- Keeps fingers off two live screw terminals on the front of a power supply; it comes off by hand, without a tool, when the cables are changed.
- Datum: midway between the two screws, on the panel's face; x across, y up, z outward.
- Terminal block: 23.8 wide; screws at x +-5.5, heads up to z 8.5 before a lug is under them; three barriers 1.8 wide at x 0 and +-11, with tips at z 12. Its gripping faces are at y 6.1 and -6.1. On the barriers the upper one runs only from z 9.3 to the tips; behind it they stand up to y 7.3.
- Recesses in it: two above, 5 wide and 0.9 deep, z 0 to 2.2, in line with the screws; three below, in the barriers, 0.7 deep, z 3 to 5.4.
- Two cables leave downward, on M4 ring lugs up to 9 wide (DIN 46234 4-6).
- The installer should see the lugs with the guard on.
- V-0, up to 72 V, 50,000 a year.

Seeing the lugs calls for a clear plastic, and the live parts for V-0: polycarbonate, injection moulded.

A face 1.2 mm thick rests on the barriers' tips, 3.5 mm clear of the screw heads, which leaves room for the lugs' thickness. Two arches in its lower edge give the cables room. Above, two arms 8.8 mm wide close the cells from the top. Below, three narrow arms lie under the barriers, where they leave the cables free.

That side stays open, and the guard alone does not keep fingers off there: the lugs' bare barrels come out some 6 mm below its edge, and they are live. A longer face would hide them from the front only. So each barrel gets an insulating sleeve, from the ring to over the cable's insulation: 20 mm of flame-retardant heat-shrink tube, 9 mm wide and shrinking to 3 mm, put on the cable before the lug is crimped. Some 9 mm of it cover the barrel, and the rest grips the cable. The power supply's designer is asked to pack two sleeves with each unit and to call for them in its instructions. The sleeve also fills the 9.2 mm wide opening to within 2 mm a side, too little for a finger.

All five arms end in barbs. Holding above and below keeps the guard from tilting off. The holding faces slope at 50 degrees to the pull, so they let go when the guard is pulled firmly.

The upper arms are about 1.2 mm thick and free over 8 mm. They bend 0.7 mm over the block, a strain of 1.5 x 1.2 x 0.7 / 8² = 2%, which polycarbonate stands. Three small ribs on top give the fingers a grip.

CAD program (OpenSCAD, mm):

```openscad
/* Terminal guard. z points out of the panel's face. */

$fn = 96;

DRAFT = 0.6;
BLOCK_WIDTH = 23.8;
POLE_PITCH = 11;
BARRIER = 1.8;
BARRIER_TIP = 12;
PLATFORM = 3;
POLES = [-POLE_PITCH / 2, POLE_PITCH / 2];
BARRIERS = [-POLE_PITCH, 0, POLE_PITCH];
GUARD_SEAT = 6.2;
GUARD_GRIP = 2.5;
GUARD_WALL = 1.2;
TOP_BARB = [0.8, [0, 2.2]];
LOW_BARB = [0.6, [PLATFORM, 5.4]];
BARB_WIDTH = 4;
BARB_ANGLE = 50;
PLAY = 0.1;

top = GUARD_SEAT + GUARD_WALL;
face = BARRIER_TIP + GUARD_WALL;
grip = BARRIER_TIP - GUARD_GRIP;
eps = 0.01;

// An outline in y and z, extruded to a width about x = 0.
module prism(width, outline) {
    rotate([90, 0, 90])
        linear_extrude(height = width, center = true)
            polygon(outline);
}

// A block that narrows by the draft from the barriers' tips down to z = 0.
module drafted(width, depth) {
    foot = width / 2 - BARRIER_TIP * tan(DRAFT);
    rotate([90, 0, 0])
        linear_extrude(height = depth, center = true)
            polygon([
                [-width / 2, BARRIER_TIP],
                [width / 2, BARRIER_TIP],
                [foot, 0],
                [-foot, 0]
            ]);
}

// Outline in y and z, from the root of its holding face to the tip of its arm.
function barb(depth, room, side) =
    let (crest = room[1] - depth / tan(BARB_ANGLE))
    [
        [side * GUARD_SEAT, room[1]],
        [side * (GUARD_SEAT - depth), crest],
        [side * (GUARD_SEAT - depth), crest - 0.2],
        [side * GUARD_SEAT, room[0] + 2 * PLAY]
    ];

module arm(width, hook, side) {
    outline = barb(hook[0], hook[1], side);
    tip = outline[3];
    intersection() {
        union() {
            prism(width, [
                [side * GUARD_SEAT, BARRIER_TIP],
                tip,
                [side * (top - 0.15), tip[1]],
                [side * top, BARRIER_TIP]
            ]);
            prism(min(width, BARB_WIDTH), outline);
        }
        drafted(width, 4 * top);
    }
}

module plate() {
    difference() {
        translate([0, 0, BARRIER_TIP])
            linear_extrude(height = GUARD_WALL)
                offset(r = 0.6)
                    offset(delta = -0.6)
                        square([BLOCK_WIDTH, 2 * top], center = true);

        // arches for the cables and the insulating sleeves on their lugs
        for (x = POLES)
            translate([x, -top - 2.8, BARRIER_TIP - 1])
                cylinder(r = 4.7, h = GUARD_WALL + 2);
    }
}

module guard() {
    plate();

    translate([-(BLOCK_WIDTH - 1.2) / 2, GUARD_SEAT, grip])
        cube([BLOCK_WIDTH - 1.2, GUARD_WALL, GUARD_GRIP + eps]);

    for (x = [0.8 - POLE_PITCH, 0, POLE_PITCH - 0.8])
        translate([x - 2.2 / 2, top - eps, grip])
            cube([2.2, 0.5 + eps, face - grip]);

    // wide arms shroud the poles from above, narrow ones lie under the barriers; all end in barbs
    for (x = POLES)
        translate([x, 0, 0])
            arm(8.8, TOP_BARB, 1);
    for (x = BARRIERS)
        translate([x, 0, 0])
            arm(BARRIER - 0.2, LOW_BARB, -1);
}

guard();
```
